A camera on a jointed arm, 0.3 kg in all and up to about 270 mm high, stands on top of a duct robot, and its M6 foot must be movable by hand about 40 mm fore and aft and at least 60 mm to each side, then clamped. Sixty of these mounts are needed a year, to lie on a flat top where an M5 knob's stud and a 5 mm guide pin stand 9 mm either side of the centre line. From that pair, dome nuts leave 36 mm of width between 4 and 58 mm ahead, and two guide lips, 35.8 mm apart and 3 mm high, stand from 50 to 60 mm behind; the foot has a 19 mm base above and a 24 mm nut below, and must stay behind the lips.

Everything here is an outline with slots, so one flat piece is laser-cut from 3 mm stainless 304. It stands being clamped and slid again and again without a coating that would wear off.

A tongue 35 mm wide passes between the dome nuts and runs between the lips with 0.4 mm of play a side. Two slots, 5.3 mm wide, take the knob's stud and the pin and give 42 mm of travel. The lips and the pair of slots keep the plate from twisting.

Behind the lips the plate widens to a half disc of 77 mm radius. A curved slot, 6.4 mm wide on a 68 mm radius, runs 78° to each side, so the foot reaches 68 x sin 78° = 66.5 mm from the centre line. The land outside it is 5.8 mm.

Where tongue and half disc meet, two round notches of 20 mm radius make room for the lips. Without them the plate would stop 3 mm short of its front position.

CAD program (CadQuery, mm):

```python
"""Anchor plate, underside on z = 0. x runs to the rear; with the plate in its front position the knob's stud and the pin stand at x = 62."""

import math

import cadquery as cq

ANCHOR_T = 3
TONGUE_W, TONGUE_FRONT = 35, -8
SLOT_Y, SLOT_U, SLOT_W = 9, (20, 62), 5.3
ANCHOR_U, ANCHOR_R, NOTCH_R = 119, 77, 20
ARC_R, ARC_W, ARC_ANGLE = 68, 6.4, 78


def anchor_blank():
    y_tongue = TONGUE_W / 2
    y_notch = y_tongue + NOTCH_R
    y_horn = y_tongue + 2 * NOTCH_R
    return (
        cq.Workplane("XY")
        .moveTo(TONGUE_FRONT, -y_tongue)
        .lineTo(ANCHOR_U, -y_tongue)
        .threePointArc((ANCHOR_U + NOTCH_R, -y_notch), (ANCHOR_U, -y_horn))
        .lineTo(ANCHOR_U, -ANCHOR_R)
        .threePointArc((ANCHOR_U + ANCHOR_R, 0), (ANCHOR_U, ANCHOR_R))
        .lineTo(ANCHOR_U, y_horn)
        .threePointArc((ANCHOR_U + NOTCH_R, y_notch), (ANCHOR_U, y_tongue))
        .lineTo(TONGUE_FRONT, y_tongue)
        .close()
        .extrude(ANCHOR_T)
        .edges("|Z")
        .filter(lambda e: e.Center().x < 0 or abs(e.Center().y) > TONGUE_W)
        .fillet(1.5)
    )


def arc_slot():
    r_in, r_out = ARC_R - ARC_W / 2, ARC_R + ARC_W / 2
    c, s = math.cos(math.radians(ARC_ANGLE)), math.sin(math.radians(ARC_ANGLE))
    return (
        cq.Workplane("XY", origin=(ANCHOR_U, 0, 0))
        .moveTo(r_out * c, -r_out * s)
        .threePointArc((r_out, 0), (r_out * c, r_out * s))
        .tangentArcPoint((r_in * c, r_in * s), relative=False)
        .threePointArc((r_in, 0), (r_in * c, -r_in * s))
        .tangentArcPoint((r_out * c, -r_out * s), relative=False)
        .close()
        .extrude(ANCHOR_T)
    )


straight_slots = (
    cq.Workplane("XY")
    .pushPoints([(sum(SLOT_U) / 2, y) for y in (-SLOT_Y, SLOT_Y)])
    .slot2D(SLOT_U[1] - SLOT_U[0] + SLOT_W, SLOT_W)
    .extrude(ANCHOR_T)
)

result = anchor_blank().cut(arc_slot()).cut(straight_slots)
```
